Small clips are needed to hold the edges of a blotter's electrode plates, sixteen per unit, so 4,800 a year. Take the clip's screw centre as datum.

The plate is 1 mm thick and its straight edge runs 3 mm from the datum. It lies on an acrylic seat, and your part stands on the same level; at the lower plate it stands on a lug 7 mm across. The plate must be free to grow by 0.4 mm. An M3 x 8 countersunk screw, head 5.6 mm and 90°, holds the clip and needs 6 mm of thread in the acrylic.

Wet papers begin 11 mm from the datum. An opposite electrode can come within 2 mm of the plate's face, and must not be touched. One clip may have to carry 10 N away from the seat. Salty buffer with methanol; live metal at 50 V.

The clip sits in buffer between two live plates, so it must insulate and cannot corrode: nylon PA6, turned from rod.

It is a stepped disc. The heel, 5 mm across and 1 mm high, stands beside the plate, within the 7 mm lug, and takes the screw's clamping force. It leaves 0.5 mm to the plate's edge for growth. The flange above is 9.4 mm across, laps the plate by 1.7 mm and ends 6.3 mm short of the papers.

The flange is 1 mm thick, which leaves 1 mm to the opposite plate at its closest. With 10 N at its rim the bending stress beside the heel is about 20 MPa, which damp nylon carries. The countersink takes the whole screw head, so nothing stands proud, and the 2 mm total height leaves 6 mm of screw in the acrylic. Being round, the clip needs no aligning.

The model, in OpenSCAD:

```openscad
// Plate retainer. The screw clamps its heel beside the plate; the flange laps the plate's edge and lets it expand.

$fn = 96;

PLATE_T = 1;
RETAINER_D = 9.4;
RETAINER_T = 1;
RETAINER_BORE = 3.2;
HEEL_D = 5;
HEAD_D = 5.6;
SINK_T = (HEAD_D - RETAINER_BORE) / 2;  // 90 degree countersink
eps = 0.01;

module retainer() {
    difference() {
        union() {
            translate([0, 0, -PLATE_T])
                cylinder(d = HEEL_D, h = PLATE_T + eps);
            cylinder(d = RETAINER_D, h = RETAINER_T);
        }
        translate([0, 0, -PLATE_T - eps])
            cylinder(d = RETAINER_BORE, h = PLATE_T + RETAINER_T + 2 * eps);
        translate([0, 0, RETAINER_T - SINK_T])
            cylinder(r1 = RETAINER_BORE / 2, r2 = HEAD_D / 2 + eps, h = SINK_T + eps);
    }
}

retainer();
```
